A parts tray stands out from the end of a welding table, and this piece carries its right-hand side; 3,000 are needed a year. Take as datum the line where the leg's flat outer face meets the level of the tray's underside, at the tray's right edge. The tray starts 1 mm out from the leg and is 205 mm deep; the leg's face runs from 1.9 mm outside the datum to 48.1 mm inside it. Two M6 screws enter the leg 23.1 mm inside the datum, 16 and 92 mm down. At worst the full 80 N rests on the tray's outer edge above this one piece. The tray's 1.21 mm steel floor must stay free of screw heads.

The load tries to turn the bracket off the leg: 80 N at 206 mm is 16.5 N·m. A deep heel keeps the screw forces low. The back reaches 112 mm down, so the upper screw has a 96 mm lever and pulls with only about 170 N.

I laser cut the bracket from 1.52 mm S235 and fold two flanges from one web. The seat is 25 mm wide and about 200 mm long, leaving more than 21 mm of flat for spot welds to the tray, so no heads show. The 35 mm back lies on the leg, with two 7 mm screw holes.

The web tapers from 112 mm at the leg to 45 mm at the tip, as the bending moment falls away. It has four holes, from 45 down to 15 mm in diameter, with at least 15 mm of web below each. A notch where the two bends would meet lets both fold freely. The piece is powder coated after welding.

CAD program (build123d, mm):

```python
"""Right bracket. Web on z = 0, seat and back folded up.

The origin lies 1 mm inside the brief's datum; x runs out from the leg, y down and z inwards.
"""

from build123d import *

SHEET = 1.52
HEAVY_SHEET = 1.9  # 14 gauge: the leg
BEND_R = 2  # inside, on every bend
RELIEF = 1  # the corner notch reaches so far past the bend zone
EDGE_R = 2  # exposed corners
SCREW_HOLE = 7  # ISO 273 coarse for M6: the holes line up across two bends and two coats
WIDTH = 520
LEG_X = WIDTH / 2 + HEAVY_SHEET
GAUGE = 25
BOLT_X = LEG_X - GAUGE
BRACKET_X, BRACKET_LENGTH, BRACKET_HEEL, BRACKET_TIP = 259, 205, 112, 45
BRACKET_SEAT, BRACKET_BACK = 25, 35  # flanges
BRACKET_BOLTS = (16, 92)  # below the seat
BRACKET_HOLES = [(40, 45), (95, 35), (140, 25), (180, 15)]  # place, diameter
BRACKET_MARGIN = 22  # above those holes


def bent_section(corners, sheet):
    """A folded strip, from the corners of its outside, anticlockwise."""
    with BuildSketch() as section:
        with BuildLine():
            FilletPolyline(*corners, radius=BEND_R + sheet)
            offset(amount=sheet, side=Side.LEFT)
        make_face()
    return section.sketch


def relief(sheet):
    return sheet + BEND_R + RELIEF


def bracket_web():
    """The flat between a bracket's two bends: x out from the leg, y down from the seat."""
    flat, notch = SHEET + BEND_R, relief(SHEET)
    with BuildSketch() as web:
        Polygon((notch, notch), (notch, flat), (BRACKET_LENGTH, flat), (BRACKET_LENGTH, BRACKET_TIP),
                (notch, BRACKET_HEEL), (flat, BRACKET_HEEL), (flat, notch), align=None)
        fillet(web.vertices().group_by(Axis.X)[-1].sort_by(Axis.Y)[-1], EDGE_R)
        for x, d in BRACKET_HOLES:
            with Locations((x, BRACKET_MARGIN + d / 2)):
                Circle(d / 2, mode=Mode.SUBTRACT)
    return web.sketch


web, notch = bracket_web(), relief(SHEET)
seat, back = [bent_section([(0, flange), (0, 0), (notch, 0)], SHEET) for flange in (BRACKET_SEAT, BRACKET_BACK)]
with BuildPart() as bracket:
    extrude(web, SHEET)
    extrude(Plane.YZ.offset(notch) * seat, BRACKET_LENGTH - notch, dir=(1, 0, 0))
    extrude(Plane.XZ.offset(-notch) * back, BRACKET_HEEL - notch, dir=(0, 1, 0))
    with BuildSketch(Plane.YZ), Locations([(drop, BRACKET_X - BOLT_X) for drop in BRACKET_BOLTS]):
        Circle(SCREW_HOLE / 2)
    extrude(amount=SHEET, mode=Mode.SUBTRACT)

result = bracket.part
```
